Top wall of a welded vacuum lid. The datum is the lid's lower front edge, y to the rear, z up.

The two side walls and the back wall end at z = 204, and this part lies on them. The sides' outer faces are at x = ±200 and the back's at y = 300; all three are 12 mm thick. At the front it meets the inner face of a wall that leans back 20°: that face passes y = 85.4 at z = 204, and the wall ends at z = 216. Above that, there is free room to z = 230. The walls are aluminium and will be TIG welded from inside.

The chamber is pumped to 95 kPa below atmosphere a hundred times an hour. The lid is lifted each time, so weight counts. 120 a year.

The vacuum presses on a clear field 376 wide and 202.6 deep with 7.2 kN. I choose 6061 plate, 12 mm thick: it welds to the walls and its top comes flush with the leaning front's end at z = 216.

Taken as a strip across the shorter span, the stress is 0.75 × 0.095 × 202.6² / 12² = 20 MPa, low enough for the softened metal beside a weld under repeated load. The strip bends about 0.2 mm. At 8 mm it would bend more than three times as much and work the seams harder.

The plate is sawn and milled square to 400 wide, flush with the sides and the back. Its front edge is milled at 20° to lie against the front wall, so the outer face is 210.2 deep and the inner one 214.6. It has no holes, and so no leaks.

The part in OpenSCAD (millimetres):

```openscad
// Lid top. Its outer face lies on z = 0, which is 216 above the lid's lower front edge; y runs back from that edge.

$fn = 96;

LID_W = 400;
LID_H = 216;
LID_LEAN = 20;
LID_LAND = 4.5;
LID_D = 300;
WALL = 12;

// How far the outside of the lid's front lies behind its front edge, at a height above the lid's lower edge.
function outer_front(height) = (height - LID_LAND) * tan(LID_LEAN);

function inner_front(height) = outer_front(height) + WALL / cos(LID_LEAN);

module plate() {
    rotate([90, 0, 90])
        linear_extrude(height = LID_W, center = true)
            polygon([
                [inner_front(LID_H - WALL), -WALL],
                [LID_D, -WALL],
                [LID_D, 0],
                [inner_front(LID_H), 0]
            ]);
}

plate();
```
